Design the double gear that drives the output of a micro servo, 100,000 a year. It turns on a fixed 1.17 mm steel pin, standing on the end of another gear at height 0 with a plastic face at 4.7 mm above it; its two partners share an axis 6 mm away: a driving pinion of 13 teeth, module 0.2, shift +0.5, from -0.3 to 1.95, and the output gear of 30 teeth, module 0.3, shift -0.5, from 2.1 to 4.5, all at 20 degrees. Stalled, it takes 27 N from the pinion and puts 76 N on the output gear; it runs in grease at 300 rpm, within 5.1 mm of its axis and, above 3.6 mm, within 2.1 mm, and every gram counts in an aircraft.

The centres give 47 teeth of module 0.2 below and ten of module 0.3 above. The ten are shifted out by 0.5, which avoids undercut and thickens them for the 76 N.

Wheel and pinion are moulded as one piece in 16MnCr5 by metal injection moulding, so no joint has to carry the torque between them. The bore is sized to 1.2 mm, for 0.03 of play, and the gear is then case-hardened.

The wheel's face is 1.8 mm for its 27 N. A solid disc that thick would be heavy and would sinter unevenly beside the slim pinion. A ring from 4.6 to 7.6 mm across is therefore cored from above down to a 0.6 mm web, which leaves a 0.58 mm rim under the teeth. The pinion keeps 0.66 mm between its roots and the bore.

The gear is 4.5 mm long: the pinion covers the whole output face and ends 0.2 below the plastic.

The model, in FreeCAD:

```python
"""Gear C."""

import math

import FreeCAD as App
import Part
from FreeCAD import Vector

UPPER_SEAM = 19
FIT = 0.05
MOUTH = 0.15
THRUST_HIGH = 0.2
PRESSURE_ANGLE, TOOTH_DEPTH = math.radians(20), 2.2  # the depth in modules


class Gear:
    def __init__(self, module, teeth, shift, addendum, thinning):
        self.module = module
        self.teeth = teeth
        self.shift = shift
        self.addendum = addendum
        self.thinning = thinning

    @property
    def pitch_d(self):
        return self.module * self.teeth

    @property
    def tip_d(self):
        return self.module * (self.teeth + 2 * (self.addendum + self.shift))

    @property
    def root_d(self):
        return self.tip_d - 2 * TOOTH_DEPTH * self.module


PINION_FORM, WHEEL_FORM = (0.5, 0.9, 0), (-0.5, 1.1, 0.02)
FINE, COARSE = 0.2, 0.3  # modules
WHEEL_C = Gear(FINE, 47, *WHEEL_FORM)
PINION_C = Gear(COARSE, 10, *PINION_FORM)
FACE_A = 0.7
FACE_B = 0.8
FACE_C = 1.8
FACE_OUT = 2.4
GEAR_GAP = 0.3
A_Z = UPPER_SEAM + THRUST_HIGH
B_Z = A_Z + FACE_A + GEAR_GAP
C_Z = B_Z + FACE_B + GEAR_GAP
OUT_Z = C_Z + FACE_C + GEAR_GAP
LONG_C = OUT_Z + FACE_OUT - C_Z
WEB_RING, WEB_THICK = (4.6, 7.6), 0.6  # the wheel is cored out to a web
GEAR_BORE = 1.2


def section(points):
    """A closed (radius, z) outline, to be revolved about z."""
    corners = [Vector(r, 0, z) for r, z in points]
    return Part.Face(Part.makePolygon(corners + corners[:1]))


def bore(d, long):
    """A through hole from z = 0 upward, with a lead-in below and a broken edge above."""
    r = d / 2
    outline = section([(0, 0), (r + MOUTH, 0), (r, MOUTH), (r, long - FIT), (r + FIT, long), (0, long)])
    return outline.revolve(Vector(0, 0, 0), Vector(0, 0, 1), 360)


def flank_angle(gear, radius):
    """Half the angle, in degrees, that a tooth takes up at this radius."""
    thick = gear.module * (math.pi / 2 + 2 * gear.shift * math.tan(PRESSURE_ANGLE)) - gear.thinning
    roll = math.acos(min(gear.pitch_d / 2 * math.cos(PRESSURE_ANGLE) / radius, 1))
    return math.degrees(thick / gear.pitch_d + math.tan(PRESSURE_ANGLE) - PRESSURE_ANGLE - math.tan(roll) + roll)


def polar(radius, angle):
    return Vector(radius * math.cos(math.radians(angle)), radius * math.sin(math.radians(angle)), 0)


def tooth_outline(gear):
    """All involute teeth of a gear, with fully rounded roots; the first stands on +x."""
    root, tip, step = gear.root_d / 2, gear.tip_d / 2, 360 / gear.teeth
    foot = max(root + gear.module / 2, gear.pitch_d / 2 * math.cos(PRESSURE_ANGLE))
    flank = [(r, flank_angle(gear, r)) for r in (foot + (tip - foot) * (k / 4) ** 2 for k in range(5))]
    foot_angle, tip_angle = flank[0][1], flank[-1][1]
    arcs = []
    for middle in (k * step for k in range(gear.teeth)):
        rise = [polar(r, middle - a) for r, a in flank]
        fall = [polar(r, middle + a) for r, a in reversed(flank)]
        arcs += [
            Part.Arc(*rise[:3]),
            Part.Arc(*rise[2:]),
            Part.Arc(polar(tip, middle - tip_angle), polar(tip, middle), polar(tip, middle + tip_angle)),
            Part.Arc(*fall[:3]),
            Part.Arc(*fall[2:]),
            Part.Arc(polar(foot, middle + foot_angle), polar(root, middle + step / 2), polar(foot, middle + step - foot_angle)),
        ]
    return Part.Face(Part.Wire([arc.toShape() for arc in arcs]))


wheel = WHEEL_C
face = FACE_C
pinion = PINION_C
long = LONG_C
bore_d = GEAR_BORE

part = tooth_outline(wheel).extrude(Vector(0, 0, face))
web_z = Vector(0, 0, WEB_THICK)
ring = Part.makeCylinder(WEB_RING[1] / 2, face - WEB_THICK, web_z)
ring = ring.cut(Part.makeCylinder(WEB_RING[0] / 2, face - WEB_THICK, web_z))
part = part.cut(ring)
part = part.fuse(tooth_outline(pinion).extrude(Vector(0, 0, long)))
part = part.cut(bore(bore_d, long)).removeSplitter()

result = part
Part.show(result)
```
